- Holds a washable mop pad on its turning disc under a floor robot, and lets the owner peel it off.
- The disc's underside is flat from 27.4 mm to 116 mm in diameter. Slots between 50 and 78 mm in diameter pass water to the pad and must stay open.
- The pad's back is a loop fabric, 128 mm across with a 27 mm hole.
- The drive can twist the pad with up to 0.65 N m.
- Between disc and pad there is 0.5 mm of height.
- Always damp, with mild detergent; peeled for every wash.
- Two in each robot, 120,000 a year.

Grip is best far from the axis, where the same torque needs the least force, and the slots rule out the middle anyway. The tape is therefore a ring from 82 to 114 mm in diameter. It stays 2 mm outside the slots and 1 mm inside the disc's edge, so that a slightly crooked ring neither covers a slot nor sticks out.

At a mean radius of 49 mm, 0.65 N m pull with 13 N. Spread over 4,900 mm² that is under 3 kPa in shear, a light load for hook and loop. The pad's hole needs no tape: the pad is held round its outer part, where the floor drags most.

The material is self-adhesive hook fabric, 0.5 mm thick. A steel-rule die cuts the ring in one stroke, and a plain ring can be stuck on at any angle.

CAD program (OpenSCAD, mm):

```openscad
// Hook tape.

$fn = 180;

HOOK_TAPE = [82, 114, 0.5];
eps = 0.01;

outer = HOOK_TAPE[1];
inner = HOOK_TAPE[0];
length = HOOK_TAPE[2];

difference() {
    cylinder(d = outer, h = length);
    translate([0, 0, -eps])
        cylinder(d = inner, h = length + 2 * eps);
}
```
